Behind a three-pole 690 V switch, three copper straps run to three busbars, and this part keeps each strap off the other phases' bars. Take x from the middle pole, y from the middle clamp screw, z forward from the bar faces. The bars' upper edges lie at y = 66.5, 6.5 and -53.5. The straps touch them over x = -41 to -8.6, -28.4 to 8 and 8.6 to 41, each 16.5 mm down from the edge. Their 16 mm stems, at x = -33, 0 and 33, also lie in the plane of these faces: the first from y = 27.5 up, widening between y = 33 and 50, the second from y = 20 down, while the third sinks into it between y = -38 and -44. The third strap, 16 mm wide at x = 33, crosses the middle bar at z = 2.3. Steel hooks 15.9 mm wide pass through at (-16.5, 60), (-20.5, 0) and (16.5, -60), up to 16.5 mm above those points. The frame in front offers four 7.5 mm bosses with 2.8 mm pilot holes, ending at z = 22, at x = ±16.5, y = 23.5 and -22; its floor is at z = 26, but at z = 31 from y = -28 to 31.5, where the bosses stand. The part helps to carry about 12 N while the switch is hung. Room is 100 by 165 mm; 60,000 a year.

Insulation across live bars decides this part: glass-filled PBT, moulded in a straight-pull tool. It is an open box, 90 x 160 mm, with 2 mm walls and a 2 mm floor. The floor's back is at z = 0.3, so the bars meet copper and not plastic, and its front at 2.3 carries the crossing strap.

Windows follow the outlines of the straps' contact faces and the hooks with 0.3 mm of play. Ribs 1.6 mm thick divide the straps inside. Four noses reach 4 mm behind the bar faces and rest on the bars' upper edges, which sets the height while the clamps are loose. Below the second and third contact faces, small ramps lead the bars over the straps' square ends.

Four sockets, 7.8 mm wide, fit over the frame's bosses. Each has a 2 mm web for a 3.5 mm tapping screw, whose head sits deep in the socket, 17 mm from the bars.

The model, in FreeCAD:

```python
"""Busbar tray. Insulates each strap from the bars of the other phases"""

import math

import FreeCAD as App
import Part
from FreeCAD import Vector

DRAFT, WALL = 0.5, 2
PITCH = 33
POLES = (-PITCH, 0, PITCH)
DIVIDER_X = PITCH / 2
CONTACT_Y = 1.75  # height of the middle between the switch's upper and lower fuse contacts
BAR_PITCH, BAR_EDGE, FACE_END = 60, 6.5, 10  # a contact face runs from BAR_EDGE above its screw to FACE_END below
CLAMPS = [(-DIVIDER_X, BAR_PITCH), (-20.5, 0), (DIVIDER_X, -BAR_PITCH)]
HOOK_W = 25.4 * 5 / 8
HOOK_T = 5
HOOK_R = 5
HOOK_TOP = BAR_EDGE + HOOK_R + HOOK_T
BASE_Y = 80
FLOOR_Z = 28
TRAY_X, TRAY_BACK, TRAY_FRONT = 45, 0.3, FLOOR_Z - WALL
TRAY_FLOOR = TRAY_BACK + WALL
TRAY_SCREWS = [(x, y) for x in (DIVIDER_X, -DIVIDER_X) for y in (23.5, -22)]
TRAY_SEAT = TRAY_FRONT - 4
COPPER_T = 3
STRAP_W = 16
JAW_Y = 42
FIXING_HOLE = 4
FEED_Y = CONTACT_Y + JAW_Y
STRAP_END, DROP_Y = FEED_Y + 6, 27.5
HIGH, LOW = FLOOR_Z - COPPER_T / 2, COPPER_T / 2
STRAP_LINES = [
    [(STRAP_END, HIGH), (DROP_Y, HIGH), (DROP_Y, LOW), (BAR_PITCH + BAR_EDGE, LOW)],
    [(STRAP_END, HIGH), (20, HIGH), (20, LOW), (-FACE_END, LOW)],
    [(STRAP_END, HIGH), (DROP_Y, HIGH), (DROP_Y, LOW + TRAY_FLOOR), (-38, LOW + TRAY_FLOOR), (-44, LOW), (-BAR_PITCH - FACE_END, LOW)],
]
REACH = [abs(x - pole) + HOOK_W / 2 for (x, _), pole in zip(CLAMPS, POLES)]  # each strap reaches sideways under its hook
STRAP_WINGS = [
    [(STRAP_W / 2, 33), (REACH[0], BAR_PITCH - FACE_END), (REACH[0], BAR_PITCH + BAR_EDGE)],
    [(-REACH[1], BAR_EDGE), (-REACH[1], -FACE_END)],
    [(-REACH[2], BAR_EDGE - BAR_PITCH), (-REACH[2], -BAR_PITCH - FACE_END)],
]


def outline(points, z=0):
    corners = [Vector(x, y, z) for x, y in points]
    return Part.makePolygon(corners + corners[:1])


def span(u0, u1, v0, v1, z=0):
    u0, u1 = sorted((u0, u1))
    v0, v1 = sorted((v0, v1))
    return outline([(u0, v0), (u1, v0), (u1, v1), (u0, v1)], z)


def block(x0, x1, y0, y1, z0, z1):
    """A rib or pocket that has these sizes at z0 and narrows toward z1."""
    inset = abs(z1 - z0) * math.tan(math.radians(DRAFT))
    x0, x1 = sorted((x0, x1))
    root = span(x0, x1, y0, y1, z0)
    tip = span(x0 + inset, x1 - inset, y0 + inset, y1 - inset, z1)
    return Part.makeLoft([root, tip], True, True)


def pegs(places, d, z0, z1):
    """Round bosses or holes of diameter d at z0 that narrow toward z1."""
    height = abs(z1 - z0)
    tip = d / 2 - height * math.tan(math.radians(DRAFT))
    axis = Vector(0, 0, 1 if z1 > z0 else -1)
    return [Part.makeCone(d / 2, tip, height, Vector(x, y, z0), axis) for x, y in places]


tray = block(-TRAY_X, TRAY_X, -BASE_Y, BASE_Y, TRAY_FRONT, TRAY_BACK)
tray = tray.cut(block(WALL - TRAY_X, TRAY_X - WALL, WALL - BASE_Y, BASE_Y - WALL, TRAY_FRONT, TRAY_FLOOR))
ribs = []
for x, y0, y1 in ((DIVIDER_X, -38, 48), (-DIVIDER_X, 24, 38), (-DIVIDER_X, -48, -24)):
    ribs.append(block(x - 0.8, x + 0.8, y0, y1, TRAY_FLOOR, TRAY_FRONT))
ribs.append(block(1 - TRAY_X, -DIVIDER_X, 21, 22.6, TRAY_FLOOR, TRAY_FRONT))
ribs += pegs(TRAY_SCREWS, 11.4, TRAY_FLOOR, TRAY_FRONT)
tray = tray.multiFuse(ribs).removeSplitter()

holes = pegs(TRAY_SCREWS, 8, TRAY_BACK, TRAY_SEAT - WALL)
holes += pegs(TRAY_SCREWS, 7.8, TRAY_FRONT, TRAY_SEAT)
for x, y in TRAY_SCREWS:
    holes.append(Part.makeCylinder(FIXING_HOLE / 2, TRAY_FRONT - TRAY_BACK, Vector(x, y, TRAY_BACK)))
for hole in holes:
    tray = tray.cut(hole)

# Windows for the straps' contact faces and the hooks
for x, line, wing, (hook_x, hook_y) in zip(POLES, STRAP_LINES, STRAP_WINGS, CLAMPS):
    wing_points = [(0, wing[0][1])] + wing + [(0, wing[-1][1])]
    for wire in (
        span(x - STRAP_W / 2, x + STRAP_W / 2, line[-3][0], line[-1][0]),
        span(hook_x - HOOK_W / 2, hook_x + HOOK_W / 2, hook_y, hook_y + HOOK_TOP),
        outline([(x + u, v) for u, v in wing_points]),
    ):
        window = Part.Face(wire).makeOffset2D(0.3, 2)  # 2: sharp corners
        tray = tray.cut(window.extrude(Vector(0, 0, TRAY_FLOOR)))
tray = tray.removeSplitter()

# Ramps that lead the bars over the square ends of two straps
details = []
for k in (1, 2):
    end = CLAMPS[k][1] - FACE_END - 0.3
    x = POLES[k] - REACH[k]
    profile = [(end - 5, TRAY_BACK), (end - 1, 0), (end, 0), (end, TRAY_BACK), (end - 5, TRAY_BACK)]
    ramp = Part.Face(Part.makePolygon([Vector(x, y, z) for y, z in profile]))
    details.append(ramp.extrude(Vector(REACH[k] + STRAP_W / 2, 0, 0)))

# Noses that rest on the bars' upper edges, and a creepage rib between the first two phases
for s, y in ((1, BAR_PITCH), (1, 0), (-1, 0), (-1, -BAR_PITCH)):
    details.append(block(s * PITCH, s * (TRAY_X - WALL), y + BAR_EDGE, y + BAR_EDGE + WALL, TRAY_BACK, -4))
details.append(block(WALL - TRAY_X, -21.5, HOOK_TOP + 1.5, HOOK_TOP + 3.1, TRAY_BACK, -4))

result = tray.multiFuse(details).removeSplitter()
Part.show(result)
```
